Job: hold a valve's handle at open, shut and settings every 15 degrees, with shut a quarter turn to either side of open. This part stands still on the body; a sprung pawl on the handle drops into it.

Heights are from a flat on the body, radii from the stem's axis. The stem is 12.9 mm and turns. The flat is 24.7 mm wide, on a pair of flanges 21 mm thick together; behind it their outer faces are free for 13 mm. At open, the line from the stem's axis to the pawl is square to these faces. The turning handle's steel core starts at 6.7.

The pawl reaches from height 2.3 to 7. Its nose is 2.3 mm wide with 10 degree flanks and should rest at radius 19.3, seated on both flanks. Lifted, the nose stands at radius 22.8 to 23.4, and it must then be stopped just past each shut position.

Torque is 16 N m, with wash-down outdoors and in. We build 10,000 a year.

Thirteen notches at 15 degrees give the 180 degrees from shut through open to shut. So many small teeth, plus a grip on the body, favour an investment casting in stainless 304. Only the slot is milled and the bore drilled and reamed; the part is then tumbled and passivated.

The rim has a radius of 21.5 mm, so the lifted pawl clears it by 1.3. The notch floors lie at 19, which leaves 0.3 under the nose so that the flanks seat. Beyond each last notch a tooth rises to 25.5 and stops the lifted pawl.

At 16 N m a tooth takes about 790 N. Its root is 2.8 mm wide and 5 thick and bends at about 170 MPa, against a yield near 205. That is a small margin.

Two lugs, 20 mm wide and 9 long, straddle the flanges in a 21.1 mm slot, so the plate can turn by only 0.3 degrees each way. It ends at height 6.5, 0.2 clear of the handle's core.

CAD program (CadQuery, mm):

```python
"""Notch plate. Heights from the body's flat run along +X, on the stem's axis; the notch for open points to +Z."""

import math
import cadquery as cq

FLANGE_H = 10.5
PLATE_X, PLATE_T, PLATE_R = 1.5, 5, 21.5
PLATE_BORE = 13
SLOT_STOCK = 0.5
NOTCH_PITCH, NOTCH_ROOT, TOOTH_ROUND = 15, 19, 0.7
NOTCHES = 13
STOP_R, STOP_HEEL, PLAIN_ARC = 25.5, (24.5, -8.5), 74
LUG_R, LUG_W, LUG_L, LUG_TIP, LUG_PLAY = 16, 20, 9, 2, 0.1
PAWL_TOP = 26
PAWL_NOSE = 2.3
PAWL_FLANK = 10
PAWL_CLEAR = 0.3  # over the notch's floor: the spring seats the pawl on both flanks, without play
SLOT_W = 2 * FLANGE_H + LUG_PLAY


def notch_cutter():
    """The pawl seen along the stem, run on deeper to the notch's floor."""
    nose, flank = NOTCH_ROOT + PAWL_CLEAR, math.tan(math.radians(PAWL_FLANK))
    low, top = PAWL_NOSE / 2 - PAWL_CLEAR * flank, PAWL_NOSE / 2 + (PAWL_TOP - nose) * flank
    return (
        cq.Workplane("YZ", origin=(PLATE_X, 0, 0))
        .polyline([(-low, NOTCH_ROOT), (low, NOTCH_ROOT), (top, PAWL_TOP), (-top, PAWL_TOP)])
        .close()
        .extrude(PLATE_T)
    )


def radius_at(edge):
    """Distance of an edge's centre from the plate's axis."""
    return math.hypot(edge.Center().y, edge.Center().z)


def notched_plate():
    arc = (NOTCHES - 1) * NOTCH_PITCH
    half = math.radians(PLAIN_ARC / 2)
    plain_y, plain_z = PLATE_R * math.sin(half), -PLATE_R * math.cos(half)
    heel_y, heel_z = STOP_HEEL
    # a tall tooth beyond each last notch stops the lifted pawl
    plate = (
        cq.Workplane("YZ", origin=(PLATE_X, 0, 0))
        .moveTo(PLATE_R, 0)
        .lineTo(STOP_R, 0)
        .lineTo(heel_y, heel_z)
        .lineTo(plain_y, plain_z)
        .threePointArc((0, -PLATE_R), (-plain_y, plain_z))
        .lineTo(-heel_y, heel_z)
        .lineTo(-STOP_R, 0)
        .lineTo(-PLATE_R, 0)
        .threePointArc((0, PLATE_R), (PLATE_R, 0))
        .close()
        .extrude(PLATE_T)
    )
    notch = notch_cutter()
    for i in range(NOTCHES):
        plate = plate.cut(notch.rotate((0, 0, 0), (1, 0, 0), i * NOTCH_PITCH - arc / 2))
    return (
        plate.edges("|X")
        .filter(lambda e: e.Center().z > -PLATE_R / 2 and radius_at(e) > PLATE_R - 0.1)
        .fillet(TOOTH_ROUND)
        .edges("|X")
        .filter(lambda e: radius_at(e) < NOTCH_ROOT + 0.1)
        .fillet(0.5)
    )


# Hub with two wedge-shaped lugs; the slot between them is cut last
lugs = (
    cq.Workplane("YZ")
    .circle(LUG_R)
    .extrude(-LUG_L)
    .intersect(cq.Workplane("YZ").rect(LUG_W, 2 * LUG_R + 2).extrude(-LUG_L))
    .edges("|X")
    .fillet(0.5)
)
wedge = (
    cq.Workplane("XZ")
    .polyline([(-LUG_L, FLANGE_H + LUG_TIP), (0, LUG_R + 0.5), (-LUG_L, LUG_R + 0.5)])
    .close()
    .extrude(LUG_W, both=True)
)
lugs = lugs.cut(wedge).cut(wedge.mirror("XY"))
hub = (
    cq.Workplane("YZ", origin=(PLATE_X, 0, 0))
    .circle(LUG_R)
    .extrude(-PLATE_X - SLOT_STOCK)
    .union(lugs)
)

plate = (
    notched_plate()
    .union(hub)
    .edges("%CIRCLE")
    .filter(lambda e: abs(e.Center().x - PLATE_X) < 0.01 and abs(e.radius() - LUG_R) < 0.01)
    .fillet(0.6)
)

slot = cq.Workplane("YZ").rect(2 * PLATE_R, SLOT_W).extrude(-LUG_L)
bore = cq.Workplane("YZ").circle(PLATE_BORE / 2).extrude(2 * PLATE_T, both=True)

result = plate.cut(slot).cut(bore)
```
